The arm of a hand latch turns on an upright M12 bolt between two plates. You have the upper plate.

Datum is the bolt's axis.

- The bolt is tightened on a 20 mm sleeve that meets your underside.
- Inboard, your plate sits on the top edge of an upright 5 mm web. The web's far face is 147 mm from the datum, and it runs from 40 mm behind to 50 ahead.
- An upright guide plate has its front face 40 mm behind the datum, from 41 to 145 mm inboard. Tie to it.
- A neighbouring M10 bolt runs crosswise 4 mm ahead of the datum, 16 mm above the web's top. Its nut and end reach from the web's far face to 128 mm inboard. Leave room round the nut for a spanner.

Sideways load at the bolt is 0.65 kN, fore and aft. Outdoors, galvanised after welding. 150 a year.

This plate carries the bolt's upper end on an arm 147 mm long, loaded in its own plane. Width therefore matters more than thickness, and 5 mm S235 is enough.

It is 88 mm wide at the web and narrows to a 27 mm radius round the bolt. At the web, 0.65 kN x 147 gives 96 Nm, or about 16 MPa with the notch taken off. The rear edge is straight for its last 49 mm, so that it butts against the guide plate and can be welded there.

The notch, 32 wide and 22 deep, is for the M10 nut. Without it the nut's washer would pass only 1 mm above the plate, leaving no room for a spanner.

A 12.5 mm hole holds the bolt with little play. The plate is laser cut, tumbled and welded to web and guide before galvanising.

The part in CadQuery (millimetres):

```python
"""Latch top."""

import cadquery as cq

BRACKET = 5
M12_PIVOT = 12.5
BAR = 60
LATCH_X = 776
LATCH_Y = -177
LATCH_R = 27
LATCH_REAR = -40
LATCH_WEB = -BAR / 2 - LATCH_Y
ROLLER_X = 780


def plate(*corners):
    """A polygonal plate; a third number rounds that corner."""
    body = cq.Workplane("XY").polyline([c[:2] for c in corners]).close().extrude(BRACKET)
    for x, y, *radius in corners:
        if radius:
            corner = cq.selectors.NearestToPointSelector((x, y, BRACKET / 2))
            body = body.edges("|Z").edges(corner).fillet(radius[0])
    return body


nut = ROLLER_X - LATCH_X  # the notch clears the neighbouring M10 bolt's nut
top = (
    plate((LATCH_REAR, LATCH_WEB), (LATCH_REAR, 98), (-22, 34, 20), (-LATCH_R + 1, -6), (LATCH_R - 1, -6), (48, 95, 30), (48, LATCH_WEB),
          (nut + 16, LATCH_WEB), (nut + 16, LATCH_WEB - 22, 6), (nut - 16, LATCH_WEB - 22, 6), (nut - 16, LATCH_WEB))
    .union(cq.Workplane("XY").circle(LATCH_R).extrude(BRACKET))
    .faces(">Z").workplane(origin=(0, 0, BRACKET))
    .hole(M12_PIVOT)
)

result = top
```
